A stainless water collector hangs behind the front plate of a robot's hull, and a bracket at each end ties it to that plate. The collector's end wall is square to the plate; the wall's metal begins 24 mm from the plate and runs on for 76 mm, and the plate has an M8 thread 44 mm outboard of the wall. The pipework is set for height by other supports, which also take the water's thrust, so each bracket carries only its share of about 30 kg under shocks of 3 g, some 450 N downward at 62 mm from the plate. It's welded to the collector, gets wet, and 60 are needed a year.

Since it is welded to a stainless collector and stays wet, the bracket is 304 too. It is a 34 mm strip, 6 mm thick, laser-cut and bent once to a right angle with a 12 mm inside radius.

One leg runs 92 mm back from the hull plate, so it lies along most of the collector's wall and leaves room for long welds. The other lies 62 mm along the plate and takes the screw. The load acts across the strip's 34 mm width: 450 × 62 / (6 × 34² / 6) = 24 MPa in the leg on the collector. The same moment twists the other leg between the bend and the screw: 450 × 62 / (0.296 × 34 × 6²) = 77 MPa in shear. That governs, and 304 yields in shear at about 120 MPa.

The hole is 11 mm for an M8 screw. Other supports set the height, and this play lets the bracket follow them without strain. But a cap screw's 13 mm head overlaps the hole by only 1 mm all round, and leaves it partly uncovered when the screw sits 1.5 mm off centre. So a large washer, 8.4 x 24 x 2, goes under the head. With its own 0.2 mm of play it still overlaps the hole by 12 - 1.5 - 0.2 - 5.5 = 4.8 mm at the worst place. An M8 x 16 screw passes the washer and the bracket and has 16 - 2 - 6 = 8 mm left, which fills the thread in the 8 mm hull plate.

CAD program (build123d, mm):

```python
"""Collector foot. Welded on the collector, and bolted to the hull's front plate.
Z runs back from that plate, Y outboard from the collector's end wall, and X is vertical."""

import math
from build123d import *

CLEAR = {3: 3.4, 4: 4.5, 5: 5.5, 6: 6.6, 8: 9, 10: 11, 12: 13.5, 16: 17.5}
SHEET, BEND = 3, 3  # default thickness and inside bend radius; this part sets its own
HULL_Y = 580
HULL_END = 8
COLLECTOR_Y = -510
FOOT_BOLT = 44
HIGH = (Align.CENTER, Align.CENTER, Align.MAX)
UP = (0, 0, 1)


def at(origin, z=UP, x=None):
    return Plane(origin, x_dir=x, z_dir=z).location


def bore(d, places, depth, mode=Mode.SUBTRACT):
    """Holes that go in at each place, against its Z."""
    with Locations(*places):
        Cylinder(d / 2, depth, align=HIGH, mode=mode)


def normal_of(points):
    return sum((a.cross(b) for a, b in zip(points, points[1:] + points[:1])), Vector()).normalized()


def fold(inside, *panels, t=SHEET, r=BEND):
    """Folded sheet. Each panel is (corners of its outer face, the earlier panel that it is bent from).
    The metal lies on the side of the first panel where the point inside is. Other edges that meet are open corner seams."""
    faces, parents = [[Vector(p) for p in points] for points, _ in panels], [parent for _, parent in panels]
    sides = lambda f: list(zip(f, f[1:] + f[:1]))
    has = lambda f, a, b: any((a - p).length + (b - q).length < 0.01 for p, q in sides(f))
    for k, face in enumerate(faces):
        if normal_of(face).dot(Vector(inside) - face[0]) > 0 if k == 0 else any(has(faces[parents[k]], a, b) for a, b in sides(face)):
            face.reverse()
    normals, solids, tangents = [normal_of(f) for f in faces], [], {}
    for k, face in enumerate(faces):
        lines = []
        for a, b in sides(face):
            along, back = (b - a).normalized(), 0
            mate = next((j for j, f in enumerate(faces) if j != k and has(f, b, a)), None)
            if mate is not None:
                convex = normals[k].cross(normals[mate]).dot(along) > 0
                slope = math.tan(math.radians(normals[k].get_angle(normals[mate])) / 2)
                back = (r + t * convex) * slope if parents[k] == mate or parents[mate] == k else t * convex * slope + 0.2
            lines.append((a + normals[k].cross(along) * back, along, mate))
        points = [q + e * ((p - q).cross(d).dot(normals[k]) / e.cross(d).dot(normals[k])) for (p, d, _), (q, e, _) in zip(lines[-1:] + lines, lines)]
        tangents.update({(k, line[2]): side for line, side in zip(lines, sides(points))})
        solids.append(Solid.extrude(Face(Wire.make_polygon(points)), -normals[k] * t))
    for k, parent in list(enumerate(parents))[1:]:
        (a, b), (c, d), n = tangents[parent, k], tangents[k, parent], normals[parent]
        along = (b - a).normalized()
        a, b = a + along * max(0, (d - a).dot(along)), b + along * min(0, (c - b).dot(along))
        convex = n.cross(normals[k]).dot(along) > 0
        axis = Axis(a - n * (r + t), along) if convex else Axis(a + n * r, -along)
        solids.append(Solid.revolve(Face(Wire.make_polygon([a, b, b - n * t, a - n * t])), n.get_angle(normals[k]), axis))
    add(solids[0].fuse(*solids[1:], tol=1e-4).clean())


def fold_strip(inside, section, x0, x1, t=SHEET, r=BEND):
    """A strip from x0 to x1, bent along the corners (y, z) of its outer face."""
    fold(inside, *[([(x0, *a), (x1, *a), (x1, *b), (x0, *b)], k - 1 if k else None) for k, (a, b) in enumerate(zip(section, section[1:]))], t=t, r=r)


reach = COLLECTOR_Y + HULL_Y - HULL_END
with BuildPart() as foot:
    fold_strip((0, 30, 30), [(0, reach + 30), (0, 0), (62, 0)], -17, 17, t=6, r=12)
    bore(CLEAR[10], [at((0, FOOT_BOLT, 6))], 6)  # wide for its M8 screw, which has a large washer under its head: other supports set the height

result = foot.part
```
